A free-rolling steel ball supports one end of a small robot. Design the bearing that lies between this ball and the circuit board above it.
- Datum: the board's underside.
- Ball: 12 mm diameter. Under load its centre must stand 8.3 mm below the datum, which keeps it just clear of the plane of the driving tyres.
- The bearing lies loose in a round housing whose bore is 12.5 mm at the board and 12.4 mm at 3.5 mm depth. It is dropped in after the ball, and the board then closes the housing.
- Load: up to 4 N upward, at up to 1.6 m/s over the floor, in any direction.
- No lubrication. Some dust gets in.
- 800 a year.

The bearing has to centre the ball, slide dry on steel and set its height. A disc of acetal with a conical hollow does all three. A cone touches the ball on a circle, here 6.2 mm across, where a flat would touch at a point and let it wander.

The cone's angle is 118°, that of a common drill, so one plunge of the drill forms it while the disc is turned from bar. No mould is needed for so plain a shape.

The disc is 3.5 mm thick and the cone 2.17 mm deep, so its tip lies 1.33 mm below the board. The loaded ball's centre stands 6/sin 59° = 7.0 mm lower, at 8.3 mm as asked. The 1.33 mm left above the tip lies flat on the board, which takes the load.

At 12.2 mm the disc drops freely into the bore. A 0.4 mm chamfer on the ball's side leads it in.

CAD program (OpenSCAD, mm):

```openscad
// Caster seat. Origin on the face toward the ball.

$fn = 96;

BOARD_T = 1.6;
LOWER_TOP = 16.5;
LOWER_Z = LOWER_TOP - BOARD_T;
BALL_D = 12;
BALL_LIFT = 0.4;
BALL_PLAY = 0.15;
BALL_Z = BALL_D / 2 + BALL_LIFT;
SEAT_D = 12.2;
SEAT_H = 3.5;
SEAT_CONE = 118;
SEAT_CHAMFER = 0.4;
SEAT_DEPTH = BALL_Z + (BALL_D / 2 + BALL_PLAY) / sin(SEAT_CONE / 2) - (LOWER_Z - SEAT_H);

module seat() {
    rotate_extrude()
        polygon([
            [0, SEAT_DEPTH],
            [SEAT_DEPTH * tan(SEAT_CONE / 2), 0],
            [SEAT_D / 2 - SEAT_CHAMFER, 0],
            [SEAT_D / 2, SEAT_CHAMFER],
            [SEAT_D / 2, SEAT_H],
            [0, SEAT_H]
        ]);
}

seat();
```
